The cap closes the rotating bell of a multirotor motor, drives the propeller and sets where the magnets sit. Heights are from the motor's mounting face.

- Shaft: a plain 5.53 mm seat, with a shoulder at 21.3 mm. The propeller's hub rests on the cap at 27 mm, clamped with 2.5 kN.
- Steel ring: 33.5 mm outside, 30.7 mm bore, top edge at 23.2 mm.
- Fourteen magnets, 5 mm wide, stand inside the ring at equal pitch with their tops at 20.5 mm.
- Stator: 28 mm across, top at 20 mm. Its windings reach 21.8 mm and need cooling air.
- Peak torque 0.39 N m, 18,000 rpm.
- Quantity: 1,200 a year.

The cap is pressed onto the shaft, and that fit picks the alloy. With 0.03 mm of interference in a 10 mm boss, the hoop stress is about 300 MPa. That is beyond 6061-T6 and within 7075-T6.

Spigot and bore are turned in one chucking so that the ring runs true to the shaft. The spigot, 30.66 mm outside and 29 mm inside, is bonded into the ring, centres it and clears the stator by 0.5 mm. Its lower edge has fourteen milled seats, 5.1 mm wide and 2 mm deep. The fingers between them set the magnets' pitch, and the seats' floors set their height.

The 2.2 mm web starts at 23.2 mm, 1.4 mm above the windings. Six vents leave spokes 1.6 mm wide. At peak torque each takes 4.5 N at the rim: 4.5 x 7.4 / 0.94 = 35 MPa, even as a plain cantilever. A 13 mm raised seat carries the propeller.

The part in build123d (millimetres):

```python
"""Bell cap."""

from math import cos, radians, sin
from build123d import *

STATOR_H = 12
STATOR_Z = 8
POLES = 14
MAGNET_H = 13
MAGNET_SEAT = 5.1
FINGER = 2
MAGNET_TOP = STATOR_Z + (STATOR_H + MAGNET_H) / 2
FINGER_Z = MAGNET_TOP - FINGER
BELL_D = 33.5
RING_BORE = 30.7
RIM_Z = 23.2
RIM_TOP = 25.4
RIM_BEVEL = 0.6
SPIGOT_Z, SPIGOT_BORE, SEAT_Z, SEAT_D, CAP_BOSS = 21.3, 29, 27, 13, 10
SPOKES, SPOKE, VENT_FROM, VENT_TO, VENT_CORNER = 6, 1.6, 7, 14.4, 1.4
SHAFT_SEAT = 5.5
GLUE = 0.04
LEAD_IN = 0.3


def rounded(corners):
    """A flat outline through corners (x, y) or (x, y, radius)."""
    with BuildSketch() as outline:
        with BuildLine():
            FilletPolyline([c[:2] for c in corners], radius=[c[2] if len(c) == 3 else 0 for c in corners], close=True)
        make_face()
    return outline.sketch


def section(corners):
    """The half section (radius, height) of a round piece."""
    return Plane.XZ * rounded(corners)


def polar(radius, angle):
    return radius * cos(radians(angle)), radius * sin(radians(angle))


def vent():
    """One window of the bell cap, between two spokes."""
    with BuildSketch() as window:
        Circle(VENT_TO)
        Circle(VENT_FROM, mode=Mode.SUBTRACT)
        start = SPOKE / 2 / sin(radians(180 / SPOKES))
        x, y = polar(BELL_D, 180 / SPOKES)
        Polygon((-start, 0), (-start - x, y), (-start - x, -y), align=None, mode=Mode.INTERSECT)
        fillet(window.vertices(), VENT_CORNER)
    return window.sketch


bore, spigot, c = SHAFT_SEAT / 2, (RING_BORE - GLUE) / 2, LEAD_IN
with BuildPart() as cap:
    revolve(section([(bore + c, SPIGOT_Z), (CAP_BOSS / 2, SPIGOT_Z), (CAP_BOSS / 2, RIM_Z), (SPIGOT_BORE / 2, RIM_Z), (SPIGOT_BORE / 2, FINGER_Z), (spigot - c, FINGER_Z), (spigot, FINGER_Z + c),
                     (spigot, RIM_Z), (BELL_D / 2, RIM_Z), (BELL_D / 2, RIM_TOP - RIM_BEVEL), (BELL_D / 2 - RIM_BEVEL, RIM_TOP), (SEAT_D / 2, RIM_TOP), (SEAT_D / 2, SEAT_Z), (bore, SEAT_Z), (bore, SPIGOT_Z + c)]), Axis.Z)
    with BuildSketch(Plane.XY.offset(RIM_Z)):
        with PolarLocations(0, SPOKES):
            add(vent())
    extrude(amount=RIM_TOP - RIM_Z, mode=Mode.SUBTRACT)
    with BuildSketch(Plane.XY.offset(FINGER_Z)):  # the magnets' seats; the fingers between them set the pole pitch
        with PolarLocations(SPIGOT_BORE / 2, POLES):
            Rectangle(3, MAGNET_SEAT)
    extrude(amount=FINGER, mode=Mode.SUBTRACT)

result = cap.part
```
